The tilting head of a sheet lifter swings on a 35 mm pin between two arm plates. The plates are too thin to hold the pin alone. Design the reinforcement for each plate, 200 a year.

Datum is the outer face of the plate, on the pin's axis. The plate is 12 mm thick with a 50.4 mm hole, and its edge comes within 40.6 mm of the axis. The head's tube turns 0.5 mm from the plate's inner face, so nothing may stand proud there. Outside, a shim ring of 45 mm outer diameter and a circlip on the pin start 12.1 mm from datum.

The pin must not turn in the arm; the head's bushes do the turning. Each side carries up to 23 kN across the pin. Both sides must line up within the pin's fit after the arm is fabricated.

The pin needs length to bear on. From the plate's inner face to the shim there are 24 mm, and using all of it gives 23,000 / (35 x 24) = 27 MPa, low enough for a pin that stands still.

I turn the boss from S355, which welds well to the arm. A 50 mm spigot fills the plate's hole and ends flush with the inner face. Outside, a 70 mm flange stands 12 mm proud. It leaves 5.6 mm of plate around it at the narrowest, enough for a 4 mm fillet weld, and gives the shim a full seat.

Welding pulls the two sides out of line. So the bore is left undersize on the lathe and finished to 35 mm in line with its partner afterwards.

An M6 thread runs from the bore out through the flange's 17.5 mm wall. Its mouth begins 3 mm above the plate, so the weld stops short on either side of it. A set screw in it keeps the pin from turning.

The part in build123d (millimetres):

```python
"""Pivot boss."""

import math
from build123d import *

ARM_T = 12
PIVOT_D = 35
PIVOT_BOSS_D = 70
PIVOT_BOSS_OUT = 12
UP = (0, 0, 1)
FAR = (0, 1, 0)
FRONT = (-1, 0, 0)
REAR = (1, 0, 0)
ON = (Align.CENTER, Align.CENTER, Align.MIN)
CUT = Mode.SUBTRACT


def sin(degrees):
    return math.sin(math.radians(degrees))


def tan(degrees):
    return math.tan(math.radians(degrees))


def outline(corners):
    """A closed outline through (x, y) corners; a third number is the radius of that corner."""
    runs = []
    for a, b, c in zip(corners[-1:] + corners[:-1], corners, corners[1:] + corners[:1]):
        point, radius = Vector(*b[:2]), b[2] if len(b) > 2 else 0
        back, on = (Vector(*a[:2]) - point).normalized(), (Vector(*c[:2]) - point).normalized()
        half = back.get_angle(on) / 2
        runs.append([point + back * (radius / tan(half)), point + (back + on).normalized() * (radius / sin(half) - radius), point + on * (radius / tan(half))] if radius else [point])
    with BuildSketch() as sketch:
        with BuildLine():
            for run, following in zip(runs, runs[1:] + runs[:1]):
                if len(run) == 3:
                    ThreePointArc(*run)
                if (run[-1] - following[0]).length > 1e-6:
                    Line(run[-1], following[0])
        make_face()
    return sketch.sketch


def half_section(corners):
    """The half section of a turned piece, through (diameter, z) corners; a third number is the chamfer of that corner."""
    points, corners = [], [(c[0] / 2, *c[1:]) for c in corners]
    for a, b, c in zip(corners[-1:] + corners[:-1], corners, corners[1:] + corners[:1]):
        point = Vector(*b[:2])
        points += [point + (Vector(*other[:2]) - point).normalized() * b[2] for other in (a, c)] if len(b) > 2 else [point]
    return Plane.XZ * outline([(p.X, p.Y) for p in points])


def at(x, y, z, way=UP, side=None):
    """A place whose z axis points that way, and its x axis to that side."""
    return Location(Plane((x, y, z), x_dir=side or (FAR if abs(way[0]) > 0.9 else REAR), z_dir=way))


def pivot_boss_blank(stock):
    """With that much a side left in the bore, which is finished in line after welding."""
    bore = PIVOT_D - 2 * stock
    with BuildPart() as boss:
        revolve(half_section([(bore, -ARM_T, 1 + stock), (50, -ARM_T, 1), (50, 0), (PIVOT_BOSS_D, 0), (PIVOT_BOSS_D, PIVOT_BOSS_OUT, 1.5), (bore, PIVOT_BOSS_OUT, 1 + stock)]), Axis.Z)
    return boss.part


with BuildPart() as boss:
    add(pivot_boss_blank(0))
    with Locations(at(0, 0, PIVOT_BOSS_OUT / 2, FRONT)):
        Cylinder(3, PIVOT_BOSS_D, align=ON, mode=CUT)  # a set screw keeps the pin from turning

result = boss.part
```
